Two brass gas valves sit just in front of a barbecue's hot steel bowl. They hold grease and rubber seals, so the bowl's front wall must not radiate straight at them.

Positions from the middle of that wall's outer face, at shelf-top level:

- The wall is upright, stainless and 1 mm thick. It is flat from 48 to 137 mm down, and at least 130 mm wide to each side at 119 mm down.
- The valves' axes are at x = ±70, 116 mm down. Their bodies are up to 28 mm wide, reach 13 mm below the axes and end 27 mm in front of the wall.
- Probe nuts 13 mm across flats stand on the wall at x = ±140, 82 mm down, and at x = ±151, 62 mm down.
- The part may be fixed to the wall for good, but without holes, since fat runs down inside.

Yearly need: 4,000.

What protects the valves is a second surface with moving air behind it. The shield is a 1 mm strip of stainless 304, 224 mm wide and 64 mm high with a tongue 18 mm long below, standing 10 mm off the wall. Top and bottom are open, so warm air rises out of the gap and cool air follows.

The raised middle reaches x = ±86, just past the valve bodies' ±84. It leaves 16 mm of air to the valves' ends. At each side the strip slopes back at 45° to a flat tab on the wall. The tabs end at ±112, well clear of the probe nuts, and are spot welded, which needs no hole in the bowl.

Laser cutting and four bends make it. The strip runs from 55 to 119 mm down, inside the wall's flat. That is only 3 mm below the valves' axes. The bodies reach 13 mm below the axes, so the strip alone would leave their lowest 10 mm facing the bare wall. A tongue 168 mm wide between the bends therefore takes the raised middle 18 mm further, to 137 mm down, where the wall's flat ends. Its edge is 8 mm below the bodies, so no line from them passes under it to the flat. The bowl beside and above the shield will still see the valves aslant; measure the valve temperature on a first sample.

The model, in FreeCAD:

```python
"""Valve shield, with z up and the valves toward -y.

The origin is on the wall's outer face, 87 mm below shelf-top level.
"""

import math

import FreeCAD as App
import Part
from FreeCAD import Vector

BURNER_T = 1

# The bent sheet's two faces, with the front one mitred at the bends
miter = BURNER_T * math.tan(math.radians(22.5))
near = [(112, 0), (96, 0), (86, -10), (-86, -10), (-96, 0), (-112, 0)]
far = [
    (112, -BURNER_T),
    (96 + miter, -BURNER_T),
    (86 + miter, -10 - BURNER_T),
    (-86 - miter, -10 - BURNER_T),
    (-96 - miter, -BURNER_T),
    (-112, -BURNER_T),
]


def bends(shape, y):
    """Selects the bend edges at this y, leaving out the sheet's ends."""
    edges = []
    for edge in shape.Edges:
        c = edge.CenterOfMass
        if abs(c.x) < 100 and abs(c.y - y) < 0.1 and abs(c.z) < 1:
            edges.append(edge)
    return edges


outline = [Vector(x, y, -32) for x, y in near + far[::-1]]
wire = Part.makePolygon(outline + outline[:1])
sheet = Part.Face(wire).extrude(Vector(0, 0, 64))

# Outside of the bends
sheet = sheet.makeFillet(2 * BURNER_T, bends(sheet, 0) + bends(sheet, -10 - BURNER_T))

# Inside of the bends
sheet = sheet.makeFillet(BURNER_T, bends(sheet, -BURNER_T) + bends(sheet, -10))

# Tongue between the bends, down past the valves' undersides
tongue = Part.makeBox(168, BURNER_T, 18, Vector(-84, -10 - BURNER_T, -32 - 18))

result = sheet.fuse(tongue).removeSplitter()
Part.show(result)
```
